Outside the hull of a small tracked snow vehicle, this part holds a gearmotor and, in line with it, the fixed spindle on which the sprocket turns. Measured out from the hull's side, the gearbox (25 mm across, with a 7 mm boss 2.5 mm long and two M3 threads 17 mm apart) ends at 3 mm; the spindle's flange seats at 6 mm, with an 11 mm pilot reaching 2 mm back and holes that match the motor's. An O-ring round the gearbox seals it in the hull's wall; the ring's gland is open to the outside, 28 mm across at its mouth, and this part must close it. The hull has M3 threads 19 mm each side of the axis, and the track's edge runs past at 8.5 mm, right over one of them. It must hold a stall torque of 0.6 N m and a 30 N track pull acting 27.5 mm out, in wet snow; 20 a year.

Motor and spindle must share one axis, so both seats are in one piece and are milled in line after printing: 25.05 mm for the gearbox, 3 mm deep, and 11.05 mm for the pilot. The 3 mm web between them is clamped by the same two screws that hold spindle and motor.

The body is a cup, 28.4 mm across and 6 mm thick, on a tapered plate with an ear at each end. Its rim covers the mouth of the O-ring's gland, with 0.2 mm to spare all round, and keeps the ring in. Stall torque puts 0.6 / 0.038 = 16 N on each ear's screw. The ears are only 4.4 mm thick, so that a button head on them ends about 2.4 mm short of the passing track.

PETG, printed on the outer face, suits twenty a year. Only the ears need support.

CAD program (build123d, mm):

```python
"""Motor mount. A cup on a lozenge, whose ears are low enough for the track to pass; z = 0 lies on the hull."""

import math
from build123d import *

UP = (Align.CENTER, Align.CENTER, Align.MIN)
M3_CLEAR = 3.4
LEAD_IN = 0.4
BOND = 0.05
HALF_W = 56
MOTOR_Y = 59
GEARBOX_D = 25
MOTOR_HOLES = 17
MOUNT_D = 28.4
MOUNT_T = 6
EAR_R = 19
EAR_D = 9.4
EAR_T = 4.4
SPINDLE_D = 11


def polar(r, angle):
    return r * math.cos(math.radians(angle)), r * math.sin(math.radians(angle))


def turned(profile):
    """Revolves a list of (radius, z) about Z."""
    with BuildPart() as part:
        with BuildSketch(Plane.XZ):
            Polygon(*profile, align=None)
        revolve(axis=Axis.Z)
    return part.part


def bore(place, d, depth, mouth=LEAD_IN):
    """Cuts a flat-bottomed hole with a lead-in, down from a place."""
    add(place * turned([(0, 0), (0, -depth), (d / 2, -depth), (d / 2, -mouth), (d / 2 + mouth, 0)]), mode=Mode.SUBTRACT)


def tapered(big, small, length):
    """The outline round a circle at the origin and a smaller one on +X."""
    angle = math.degrees(math.acos((big - small) / 2 / length))
    (x0, y0), (x1, y1) = polar(big / 2, angle), polar(small / 2, angle)
    with BuildSketch() as sketch:
        with BuildLine():
            ThreePointArc((x0, y0), (-big / 2, 0), (x0, -y0))
            Line((x0, -y0), (length + x1, -y1))
            ThreePointArc((length + x1, -y1), (length + small / 2, 0), (length + x1, y1))
            Line((length + x1, y1), (x0, y0))
        make_face()
    return sketch.sketch


with BuildPart() as mount:
    extrude(tapered(MOUNT_D, EAR_D, EAR_R), EAR_T)
    mirror(about=Plane.YZ)
    Cylinder(MOUNT_D / 2, MOUNT_T, align=UP)
    chamfer(mount.faces().sort_by(Axis.Z)[-1].edges(), LEAD_IN)
    bore(Rot(180, 0, 0), GEARBOX_D + BOND, MOTOR_Y - HALF_W)
    bore(Pos(0, 0, MOUNT_T), SPINDLE_D + BOND, MOUNT_T)
    with GridLocations(MOTOR_HOLES, 0, 2, 1), Locations((0, 0, MOUNT_T)):
        Hole(M3_CLEAR / 2)
    with GridLocations(2 * EAR_R, 0, 2, 1):
        Cylinder(M3_CLEAR / 2, EAR_T, align=UP, mode=Mode.SUBTRACT)

result = mount.part
```
